A lab vacuum hose, 8 mm bore and 14 mm outside, is to be pushed about 20 mm onto this part at a pump's inlet or exhaust, with up to 50 N, and must resist about 60 N before it comes off. The part screws into a PTFE head whose port, measured from the head's face, has a straight 1/4 inch thread, 18 to the inch and 13.4 mm across, for 14 mm, then a smooth 11 mm bore from 16.3 to 24.5 mm deep and a 5 mm duct; an 8.5 × 1.5 mm O-ring seals in the smooth bore. Solvent and acid vapours pass through it, and 6,000 are needed a year.

PTFE is the safe choice for the vapours, and the shape is turned from rod, with two flats milled afterwards. A straight thread does not seal, so it only holds the barb. Beyond it a 10.9 mm spigot carries the O-ring in a groove with an 8.6 mm floor, 21 mm deep in the port, for a squeeze of 20%.

The hose end is 25 mm long beyond the collar. Its crests are 9.5 mm, which stretch the hose by 19%, and the tip is 7.5 mm, so the hose starts easily. The ridges rise gently toward the collar and drop steeply behind each crest, so they bite when the hose is pulled. At the 8 mm roots, round the 5 mm hole, 60 N gives 60 / 31 = 2 MPa.

The 16.5 mm collar stops on the head and has flats 14 mm apart for a spanner.

The part in FreeCAD (millimetres):

```python
"""Hose barb."""

import FreeCAD as App
import Part
from FreeCAD import Vector

PORT_THREAD = 13.4
PORT_TAPPED = 14
DUCT = 5
COLLAR_D, COLLAR_L, COLLAR_AF, COLLAR_RING = 16.5, 7, 14, 1.5
BARB_L, BARB_CREST, BARB_ROOT, BARB_TIP = 32, 9.5, 8, 7.5  # for vacuum hose 8 x 14
RIDGES, RIDGE_PITCH, TIP_L = 3, 5, 7
SPIGOT_D, SPIGOT_L, SEAL_AT, SEAL_GROOVE, SEAL_W = 10.9, 23.5, 21, 8.6, 2
THREAD_FROM, THREAD_TO, RELIEF_D = 2, PORT_TAPPED - 2, 11.5  # the barb's thread, behind its collar


def turned(points):
    """A solid of revolution about Z from (radius, z) corners."""
    corners = [Vector(r, 0, z) for r, z in points]
    profile = Part.Face(Part.makePolygon(corners + corners[:1]))
    return profile.revolve(Vector(0, 0, 0), Vector(0, 0, 1), 360)


def spigot():
    """The end of the barb that seals in the port's bore, as (radius, depth in the port)."""
    r, a, b = SPIGOT_D / 2, SEAL_AT - SEAL_W / 2, SEAL_AT + SEAL_W / 2
    return [(r, a), (SEAL_GROOVE / 2, a), (SEAL_GROOVE / 2, b), (r, b), (r, SPIGOT_L - 0.5), (r - 0.5, SPIGOT_L)]


def barb_ridges():
    """The hose end, from the collar to the tip."""
    crest, root = BARB_CREST / 2, BARB_ROOT / 2
    points = [(crest, COLLAR_L)]
    for i in reversed(range(RIDGES)):
        z = BARB_L - TIP_L - i * RIDGE_PITCH
        points += [(crest, z - 3), (root, z), (crest, z + 0.75)]
    return points + [(crest, BARB_L - 4), (BARB_TIP / 2, BARB_L)]


r, major = SPIGOT_D / 2, PORT_THREAD / 2
thread = [(RELIEF_D / 2, 0), (RELIEF_D / 2, THREAD_FROM), (major, THREAD_FROM), (major, THREAD_TO - (major - r)), (r, THREAD_TO)]
barb = turned([(DUCT / 2, BARB_L), (DUCT / 2, -SPIGOT_L), *[(r, -z) for r, z in reversed(thread + spigot())],
               (COLLAR_D / 2, 0), (COLLAR_D / 2, COLLAR_L - 0.5), (COLLAR_D / 2 - 0.5, COLLAR_L), *barb_ridges()])
for s in (-1, 1):
    corner = Vector(-COLLAR_D / 2, s * (COLLAR_AF / 2 + 2) - 2, COLLAR_RING)
    barb = barb.cut(Part.makeBox(COLLAR_D, 4, COLLAR_L, corner))

result = barb
Part.show(result)
```
